Draw loop of an over-centre latch clamp: it hooks into a catch and pulls it toward the handle.

Datum: centre of the handle's cross pin; x rearward.

- Cross pin: 7 mm diameter, with 4.2 mm holes at y = ±10 for M4 legs.
- Nuts on each leg: one 3.2 mm high in front of the pin and one behind it, then a 5 mm lock nut at the tip.
- Catch: two walls with outer faces at y = ±6.75 and round notches of 2 mm radius. The outer notch edges are eased by 0.25 mm. The loop's bar seats at x = -55.5 at the middle setting.
- Adjustment: at least 14 mm shorter and 2 mm longer than that.
- Load: 1,670 N, shared by both legs, without lasting bend.
- Thread: ISO M4 × 0.7, class 6g.
- Rain and fresh water.
- 100,000 a year.

The bar decides the wire. The legs pull 3.5 mm outside the notch edges, and the bar bends at an estimated 390 to 425 MPa with the stiffness of the legs counted. So the 304 wire is 3.6 mm, cold drawn to A2-70 with at least 450 MPa proof stress. Wire of 3.5 mm would roll straight to M4, but raises the stress by 9%, to as much as 463 MPa. Instead, the ends of the 3.6 mm wire are sized to 3.5 mm before rolling.

Two bends of 3.5 mm centreline radius leave 13 mm of straight bar, exactly the distance between the eased notch edges, so the bends do not wedge in the catch.

The legs end 15.5 mm behind the pin and carry 39 mm of thread. With the nuts in place, the loop can go 16.8 mm shorter and 3.8 mm longer. The thread stress is 835 / 8.78 = 95 MPa.

The model, in OpenSCAD:

```openscad
// U-bolt.

$fn = 96;

WIRE = 3.6;
THREAD = 4;
THREAD_LENGTH = 39;
TIP_CHAMFER = 0.4;
LOOP_R = 3.5;
REACH = 55.5;
LEG_END = 15.5;
LEG_PITCH = 20;

x = LEG_END - THREAD_LENGTH;
y = LEG_PITCH / 2;
eps = 0.01;

module bend() {
    translate([-REACH + LOOP_R, y - LOOP_R, 0])
        rotate([0, 0, 90])
            rotate_extrude(angle = 90)
                translate([LOOP_R, 0])
                    circle(d = WIRE);
}

module leg() {
    translate([-REACH + LOOP_R - eps, y, 0])
        rotate([0, 90, 0])
            cylinder(d = WIRE, h = x + REACH - LOOP_R + 2 * eps);
}

module thread() {
    translate([x, y, 0])
        rotate([0, 90, 0])
            rotate_extrude()
                polygon([
                    [0, 0],
                    [THREAD / 2, 0],
                    [THREAD / 2, THREAD_LENGTH - TIP_CHAMFER],
                    [THREAD / 2 - TIP_CHAMFER, THREAD_LENGTH],
                    [0, THREAD_LENGTH]
                ]);
}

union() {
    translate([-REACH, 0, 0])
        rotate([90, 0, 0])
            cylinder(d = WIRE, h = LEG_PITCH - 2 * LOOP_R + 2 * eps, center = true);

    for (side = [0, 1])
        mirror([0, side, 0]) {
            bend();
            leg();
            thread();
        }
}
```
